- One stands at each end of a robot's battery pack and keeps it from sliding sideways. A strap over the pack holds it down and in the other direction.
- The pack is 135 x 90 x 60 mm, weighs 1 kg, has soft shrink sleeve and edges of 3 mm radius, and is lowered in from above.
- Datum: the middle of the pack's end face, at floor level. The floor is 1.5 mm sheet and can be reached from below.
- The pack's leads leave one end 33 to the side and 45 up, and must stay free.
- A side rail stands 35 away from the pack's end.
- Sideways push in a collision: about 50 N.
- Needed: twenty a year.

A low block is enough, because the strap does the rest. It is 12 mm thick, 50 long and 20 high, so its top stays well under the leads. It stands 0.5 mm off the pack.

The top edge towards the pack has a 3 mm chamfer that guides the pack down and spares its sleeve.

Two M3 inserts, 34 mm apart, sit in 4 mm holes, 8 deep, in the underside, so the screws come up through the floor and nothing stands in the pack's way. Each hole has 4 mm of plastic to both faces. A 50 N push at 17 mm height tips the block over its edge, 6 mm from the screws: 50 x 17 / 6 / 2 = 71 N a screw.

It is printed in PETG, upside down, so that the insert holes are open to the top and need no support.

CAD program (FreeCAD, mm):

```python
"""Battery stop. The pack's end is 0.5 off its -x face, and z is up.

The origin is the middle of the block's underside, 6.5 outward from the datum at the pack's end face.
"""

import FreeCAD as App
import Part
from FreeCAD import Vector

INSERT_HOLE, INSERT_DEEP = 4, 8  # for M3 inserts
BATTERY_STOP = (12, 50, 20)
BATTERY_STOP_SCREWS = 34
BATTERY_LEAD_IN = 3

length, width, height = BATTERY_STOP
stop = Part.makeBox(length, width, height, Vector(-length / 2, -width / 2, 0))
lead_in = Vector(-length / 2, 0, height)
stop = stop.makeChamfer(
    BATTERY_LEAD_IN,
    [e for e in stop.Edges if (e.CenterOfMass - lead_in).Length < 0.001],
)
for y in (-BATTERY_STOP_SCREWS / 2, BATTERY_STOP_SCREWS / 2):
    stop = stop.cut(Part.makeCylinder(INSERT_HOLE / 2, INSERT_DEEP, Vector(0, y, 0)))

result = stop
Part.show(result)
```
